- Wires for five motors and two air hoses pass up through the middle of a robot's turning base. This part keeps them off the fast shaft around them.
- Datum: the upper face of the shoulder's floor, which is 7 mm thick. The part is fixed there and turns with the shoulder.
- Below the floor, from 8 to 69.5 mm down, a hollow shaft and pulley with a 29 mm bore spin at up to 4,900 rpm. Six screw heads, 5.5 mm wide on a 35.5 mm circle, stand out under the pulley and spin with it, down to 72.5 mm.
- The cables need all the width they can get. They twist about 170 degrees each way and rub on both ends.
- On the floor, twelve screw heads 7 mm wide stand on a 57 mm circle.
- Fitted from above through a 70 mm hole, with a long driver.
- 300 a year; no grease or care in service.

Wires rub here for years without care, so the material is acetal: slippery, and kind to insulation. It turns easily from rod, bored from both ends.

The wall is 2 mm. With 27 mm outside it keeps 1 mm from the spinning 29 mm bore, and leaves 23 mm for the cables. It reaches 75 mm down, 2.5 beyond the screw heads that spin under the pulley. A sleeve of 72 mm would pass the pulley by 2.5 but end 0.5 short of the heads' lower ends, where a slack wire could touch them.

Cables bend most sharply at the ends. The upper mouth has a 3 mm radius, the full thickness of the flange. The lower one has 1 mm, half the wall.

The flange is 47 mm across. That stays 1.5 mm inside the screw heads, whose inner edge is at 50 mm, and passes the 70 mm hole. Two M3 screws on a 39 mm circle are enough, since the sleeve carries only the cables' rubbing and twist.

CAD program (build123d, mm):

```python
"""J1 cable sleeve."""

import math
from collections import namedtuple
from build123d import *

CENTRE = (0, 0)
PITCH = {3: 0.5, 4: 0.7, 5: 0.8, 6: 1, 8: 1.25, 10: 1, 12: 1}  # M10 and M12 are fine threads
CLEAR = {3: 3.4, 4: 4.5, 5: 5.5, 6: 6.6, 8: 9}
SLEEVE_FLANGE = 3
J1_SLEEVE = (27, 23, 75, 47, 39)


def above(z, xy=CENTRE):
    return Location((*xy, z))


def up(place, z):
    return place * Pos(0, 0, z)


def over(place):
    """The same place, seen from the other side."""
    return place * Rot(180, 0, 0)


def polar(r, angle):
    return r * math.cos(math.radians(angle)), r * math.sin(math.radians(angle))


def ring(place, pcd, count, start=0):
    return [place * Pos(*polar(pcd / 2, start + 360 * k / count)) for k in range(count)]


def pitch_r(belt, teeth):
    return teeth * belt.pitch / (2 * math.pi)


ORIGIN = Location()


def meeting(a, p, b, q):
    """The point that lies p from a and q from b, left of the way from a to b."""
    span, way = (b - a).length, (b - a).normalized()
    along = (p * p - q * q + span * span) / (2 * span)
    return a + way * along + Vector(-way.Y, way.X) * math.sqrt(p * p - along * along)


def chain(circles, inset=0.0):
    """The closed outline round a chain of circles, set in by inset."""
    ring = []
    for k, item in enumerate(circles):
        if isinstance(item, tuple):
            ring.append((Vector(item[:2]), item[2] - inset))
        else:
            a, b = (circles[k - 1], circles[(k + 1) % len(circles)])[:: 1 if item > 0 else -1]
            ring.append((meeting(Vector(a[:2]), item - a[2], Vector(b[:2]), item - b[2]), item - inset))
    heads = [math.atan2((b - a).Y, (b - a).X) + math.asin(round((p - q) / (b - a).length, 12)) for (a, p), (b, q) in zip(ring, ring[1:] + ring[:1])]
    touch = lambda k, head: ring[k][0] + Vector(math.sin(head), -math.cos(head)) * ring[k][1]
    edges = []
    for k, (_, r) in enumerate(ring):
        turn = (heads[k] - heads[k - 1]) % math.copysign(2 * math.pi, r)
        edges.append(Edge.make_three_point_arc(*(touch(k, heads[k - 1] + turn * f) for f in (0, 0.5, 1))))
        start, end = touch(k, heads[k]), touch((k + 1) % len(ring), heads[k])
        if (end - start).length > 0.001:
            edges.append(Edge.make_line(start, end))
    return Wire(edges)


def block(x0, x1, y0, y1, z0, z1):
    return Solid.make_box(abs(x1 - x0), abs(y1 - y0), abs(z1 - z0), Plane((min(x0, x1), min(y0, y1), min(z0, z1))))


def peg(place, d, z0, z1, taper=0.0):
    """A round of diameter d at z0 along a place's z, which narrows toward z1 by taper a side."""
    plane = Plane(up(place, z0) if z1 > z0 else over(up(place, z0)))
    length = abs(z1 - z0)
    return Solid.make_cone(d / 2, d / 2 - length * taper, length, plane) if taper else Solid.make_cylinder(d / 2, length, plane)


def spun(points):
    """A profile of (radius, z) turned about z."""
    return Solid.revolve(Face(Wire.make_polygon([(r, 0, z) for r, z in points])), 360, Axis.Z)


def bow(r, width, start, end):
    """The circles of a band with round ends, which curves about the origin from one angle to the other."""
    return [(*polar(r, start), width / 2), (0, 0, r + width / 2), (*polar(r, end), width / 2), (0, 0, width / 2 - r)]


def groove_side(belt, teeth):
    """One side of a pulley's groove on +x: its bottom, the two ends of the flank, the end of the tip's radius and the middle of the land."""
    (depth, root, tip, flare), r = belt.groove, pitch_r(belt, teeth) - belt.land
    along, across = Vector(polar(1, flare)), Vector(polar(1, flare + 90))
    foot = Vector(r - depth + root, 0) + across * root
    head = foot + along * (math.sqrt((r - tip) ** 2 - (foot.dot(across) + tip) ** 2) - foot.dot(along))
    return Vector(r - depth, 0), foot, head, (head + across * tip).normalized() * r, Vector(polar(r, 180 / teeth))


def toothed(belt, teeth):
    """The section of a pulley."""
    bottom, foot, head, crest, land = groove_side(belt, teeth)
    other, step = lambda p: Vector(p.X, -p.Y), 360 / teeth
    with BuildLine(mode=Mode.PRIVATE) as tooth:
        RadiusArc(other(crest), other(head), -belt.groove.tip)
        Line(other(head), other(foot))
        ThreePointArc(other(foot), bottom, foot)
        Line(foot, head)
        RadiusArc(head, crest, -belt.groove.tip)
        ThreePointArc(crest, land, other(crest).rotate(Axis.Z, step))
    return Face(Wire([edge.rotate(Axis.Z, k * step) for k in range(teeth) for edge in tooth.edges()]))


Cut = namedtuple("Cut", "kind name places d depth core", defaults=(0,))
LEAD_IN = 0.5
POINT = math.tan(math.radians(20))  # of a 140 degree drill


def drilled(name, places, d, depth):
    return Cut("drill", name, places, d, depth)


def tap_drill(cut):
    """Diameter and depth of the hole under a thread."""
    return round(cut.d - PITCH[cut.d] + 0.01, 1), cut.depth + 3 * PITCH[cut.d]


def cutter(cut):
    """What a feature takes away, below z = 0."""
    if cut.kind in ("face", "flanks"):
        return block(-cut.d[0] / 2, cut.d[0] / 2, -cut.d[1] / 2, cut.d[1] / 2, 0, -cut.depth)
    if cut.kind == "teeth":
        return peg(ORIGIN, 2 * pitch_r(*cut.d) + 2, 0, -cut.depth) - Solid.extrude(toothed(*cut.d), (0, 0, -cut.depth))
    if cut.kind == "slot":
        end = (cut.d[0] - cut.d[1]) / 2
        return Solid.extrude(Face(chain([(-end, 0, cut.d[1] / 2), (end, 0, cut.d[1] / 2)])), (0, 0, -cut.depth))
    if cut.kind == "bow":
        return Solid.extrude(Face(chain(bow(*cut.d))), (0, 0, -cut.depth))
    r, z = cut.d / 2, -cut.depth
    if cut.kind == "spigot":
        return spun([(cut.core / 2 - LEAD_IN, 0), (r, 0), (r, z), (cut.core / 2, z), (cut.core / 2, -LEAD_IN)])
    if cut.kind == "seat":
        return spun([(0, 0), (r + LEAD_IN, 0), (r, -LEAD_IN), (r, z), (0, z)])
    if cut.kind == "tap":
        d, depth = tap_drill(cut)
        return spun([(0, 0), (r, 0), (r, z), (d / 2, z), (d / 2, -depth), (0, -depth - d / 2 * POINT)])
    return spun([(0, 0), (r, 0), (r, z), (0, z - r * POINT * (cut.kind == "drill"))])


def machine(cuts):
    """Cuts the features into the part that is being built."""
    for cut in cuts:
        tool = cutter(cut)
        add([tool.moved(place) for place in cut.places], mode=Mode.SUBTRACT)


def lathe_profile(outside, inside, edge=LEAD_IN, mouths=()):
    """The (radius, z) outline of a turned piece. Each side reads z, diameter, z, diameter ... z, with a pair of diameters for a cone.
    Square outer corners are chamfered, but for the ends of a bore whose mouths will be rounded."""
    ends = lambda d: d if isinstance(d, tuple) else (d, d)
    steps = lambda side: list(dict.fromkeys((d / 2, side[k + j]) for k in range(1, len(side), 2) for d, j in zip(ends(side[k]), (-1, 1))))
    sharp, points = [Vector(p) for p in steps(outside) + steps(inside)[::-1]], []
    for before, corner, after in zip(sharp[-1:] + sharp, sharp, sharp[1:] + sharp[:1]):
        a, b = corner - before, after - corner
        size = min(edge, 0.4 * a.length, 0.4 * b.length)
        broken = corner.X > (inside[1] / 2 if mouths else 0) and a.cross(b).Z > 0 and a.dot(b) == 0
        points += [corner - a.normalized() * size, corner + b.normalized() * size] if broken else [corner]
    return [(round(p.X, 3), round(p.Y, 3)) for p in points]


Turned = namedtuple("Turned", "outside inside cuts mouths", defaults=((),))


def sleeve_plan(sizes):
    outside, bore, length, flange, pcd = sizes
    return Turned([-length, outside, 0, flange, SLEEVE_FLANGE], [-length, bore, SLEEVE_FLANGE], [drilled("screws", ring(above(SLEEVE_FLANGE), pcd, 2, 90), CLEAR[3], SLEEVE_FLANGE + 1)],
                  ((outside - bore) / 4, SLEEVE_FLANGE))


plan = sleeve_plan(J1_SLEEVE)

with BuildPart() as piece:
    with BuildSketch(Plane.XZ) as profile:
        Polygon(*lathe_profile(plan.outside, plan.inside, mouths=plan.mouths), align=None)
        for radius, z in zip(plan.mouths, plan.inside[::2]):
            fillet(profile.vertices().sort_by_distance((plan.inside[1] / 2, z))[0], radius)
    revolve(axis=Axis.Z)
    machine(plan.cuts)

result = piece.part
```
